Design the pin that joins a circuit breaker's crossbar to the toggle that drives it. It passes through a lug 20 thick on the crossbar and one 5 mm link on each side of it; all three eyes are 10 in diameter, the links' outer faces are 30.9 apart, and the frame's walls stand 45 from the middle on both sides. While the breaker is open, the walls' top edge lies 10 below the pin's axis, so the pin is put in from the side, over a wall. The links turn about 13 degrees against the lug as the breaker closes. At the first crest of a 100 kA fault the crossbar is thrown with an estimated 1100 N m, and the toggle's line passes 41.3 from its pivot, which loads the pin with 1100 / 0.0413 = 26.6 kN. The yearly need is 300.

Shear and bending both act in the short gap between lug and links. Each end takes 13.3 kN over 77.8 mm², or 171 MPa in shear. From the middle of a link to the lug's face is 2.95, so bending adds at least 13,300 x 2.95 / 96.7 = 406 MPa. A mild steel pin would bend, so I take 42CrMo4, hardened to 48 HRC, which also resists wear in the eyes.

The pin is turned at its ends, ground to 9.95 so that it turns freely in the 10 mm eyes, and blackened. It has no head: one diameter runs the whole way between two clip grooves and can be ground in one pass.

The grooves are 31.2 apart, which gives the links 0.3 of end play. They lie outside the links, where the pin carries no load. Overall it is 37.3 long.

The model, in OpenSCAD:

```openscad
// Toggle pin.

$fn = 96;

RUN = 0.05;
END_PLAY = 0.3;
PIN_D = 10;
TOGGLE_T = 5;
LIFT_T = 8;
LEVER_T = 6;
LEVER_GAP = LIFT_T + END_PLAY;
LEVER_W = LEVER_GAP + 2 * LEVER_T;
INNER_LINK_X = (LEVER_W + TOGGLE_T) / 2 + END_PLAY;
TOGGLE_GRIP = 2 * INNER_LINK_X + TOGGLE_T;
CLIP = [8, 16, 1];  // groove, outside, thickness
PIN_TAIL = 2;

// A pin along z, centred on the origin, with a groove for a DIN 6799 clip at each end.
module pin(d, grip, clip, tail = PIN_TAIL) {
    reach = (grip + END_PLAY) / 2;
    r = (d - RUN) / 2;
    groove_r = clip[0] / 2;
    groove_end = reach + clip[2] + RUN;
    end = groove_end + tail;

    // the outline of the upper half, from the middle outwards
    half = [
        [r, reach],
        [groove_r, reach],
        [groove_r, groove_end],
        [r, groove_end],
        [r, end - 0.5],
        [r - 0.5, end],
        [0, end]
    ];

    rotate_extrude()
        polygon(concat(
            [for (i = [len(half) - 1 : -1 : 0]) [half[i][0], -half[i][1]]],
            half
        ));
}

pin(PIN_D, TOGGLE_GRIP, CLIP);
```
